- Carries a sprung wheel arm under a cart's side beam.
- Datum: the beam's centreline and underside, above the wheel's axle; +x outboard, +y rearward.
- Beam: 70 mm wide, M10 bolts at (0, ±105). They also set the wheel's toe.
- Arm pivot: along x at y = -160, z = -126. The arm with its bushes fills x = -98 to -47. An M10 screw holds the pin's inner end; a separate lug, welded on, holds the outer.
- Spring: presses up at (-72.5, 115) with 430 to 650 N, round an M10 rod.
- The wheel (150 mm, x = -40 to 10) and a gearbox neck (90 mm, x = -112 to -95) centre on z = -101, and rise 11 mm.
- A 3 mm bracket lies under the beam at x = -18 to 18, ahead of y = -160.
- Floor force: 620 N fore and aft.
- 50 a year, indoors.

The arm needs a flat seat above and a support beside its pivot, so I bend both from one 6 mm blank of S235. The top is 338 mm long and 125.5 mm wide. Its inner edge turns down as a flange, which stiffens the plate and carries the pivot pin's inner end.

At the pivot the flange is 153 mm deep. Behind it, it tapers to 38 mm, since the gearbox neck's top rises to z = -45: that leaves 7 mm. The top's underside is 9 mm above the raised wheel.

The spring's 650 N acts 72.5 mm from the bolts. Even if only 100 mm of plate carries it, that is 47,000/600 = 79 MPa.

The beam bolts get 10.3 mm holes, drilled after bending. Their 0.3 mm of play over 210 mm lets the wheel's toe vary by only 0.08 degrees. The outer front corner is cut away to clear the bracket. The plate is powder coated once its lug is welded on.

CAD program (CadQuery, mm):

```python
"""Drive plate. Its inner edge is bent down, as a rib and as the inner lug of the arm's pivot.

The origin is on the floor, at the cart's middle; the brief's datum is at (385, 0, 176)."""

import cadquery as cq

GRID = 70
CLEAR = {3: 3.4, 4: 4.5, 5: 5.5, 6: 6.6, 10: 11, 12: 13}
EDGE_BREAK = 0.3  # on cut pieces that aren't tumbled; large blanks are brushed before bending
CART_X = 5.5 * GRID
UNDER = 176
WHEEL_D = 150
AXLE_Z = WHEEL_D / 2
ARM_X = (290, 335)
PIVOT_Y = -160
PIVOT_DROP = 25
SPRING_Y = 115
PIVOT_Z = AXLE_Z - PIVOT_DROP
BUSH_FLANGE = (32, 3)
DRIVE_T, DRIVE_X = 6, (280.5, 406)
DRIVE_Y, DRIVE_LIP, LUG_R = 145, 38, 27
LUG_X = ARM_X[1] + BUSH_FLANGE[1] + 2
DRIVE_BOLTS, DRIVE_HOLE = (-105, 105), 10.3  # close holes set the wheel's toe

(x0, x1), lip, foot, front = DRIVE_X, UNDER - DRIVE_LIP, PIVOT_Z - LUG_R, PIVOT_Y - LUG_R
back_to_front = DRIVE_Y - (front - DRIVE_T)
notch_x = LUG_X + 3 * DRIVE_T

top = cq.Workplane("XY", origin=(0, 0, UNDER))

# Bent sheet, with an inside radius of its thickness
plate = (
    cq.Workplane("XZ", origin=(0, DRIVE_Y, 0))
    .polyline([
        (x1, UNDER),
        (x0, UNDER),
        (x0, foot),
        (x0 + DRIVE_T, foot),
        (x0 + DRIVE_T, UNDER - DRIVE_T),
        (x1, UNDER - DRIVE_T),
    ])
    .close()
    .extrude(back_to_front)
    .edges("<X and >Z")
    .fillet(2 * DRIVE_T)
    .edges(cq.selectors.NearestToPointSelector(
        (x0 + DRIVE_T, DRIVE_Y - back_to_front / 2, UNDER - DRIVE_T)
    ))
    .fillet(DRIVE_T)
)

# The bent edge is a shallow rib behind the pivot's lug
plate = (
    plate.copyWorkplane(cq.Workplane("YZ", origin=(x0, 0, 0)))
    .polyline([
        (PIVOT_Y + LUG_R, foot),
        (PIVOT_Y + 3 * LUG_R, lip),
        (DRIVE_Y, lip),
        (DRIVE_Y, foot),
    ])
    .close()
    .cutBlind(x1 - x0)
    .edges(cq.selectors.NearestToPointSelector((x0 + DRIVE_T / 2, PIVOT_Y + 3 * LUG_R, lip)))
    .fillet(10)
    .edges("|X and <Z")
    .fillet(15)
)

# Front outer corner
plate = (
    plate.copyWorkplane(top)
    .moveTo(notch_x, front - DRIVE_T)
    .rect(x1 - notch_x, -DRIVE_Y - (front - DRIVE_T), centered=False)
    .cutBlind(-DRIVE_LIP)
)

# The outline on both faces: all but the short edges across the sheet and the full-length bend lines
plate = (
    plate.edges()
    .filter(lambda e: DRIVE_T + 0.1 < e.Length() < back_to_front - 1)
    .chamfer(EDGE_BREAK)
)

plate = (
    plate.copyWorkplane(cq.Workplane("YZ", origin=(x1, 0, 0)))
    .pushPoints([(PIVOT_Y, PIVOT_Z)])
    .hole(CLEAR[10])
    .copyWorkplane(top)
    .pushPoints([(sum(ARM_X) / 2, SPRING_Y)])
    .hole(CLEAR[10])
    .copyWorkplane(top)
    .pushPoints([(CART_X, y) for y in DRIVE_BOLTS])
    .hole(DRIVE_HOLE)
)

result = plate
```
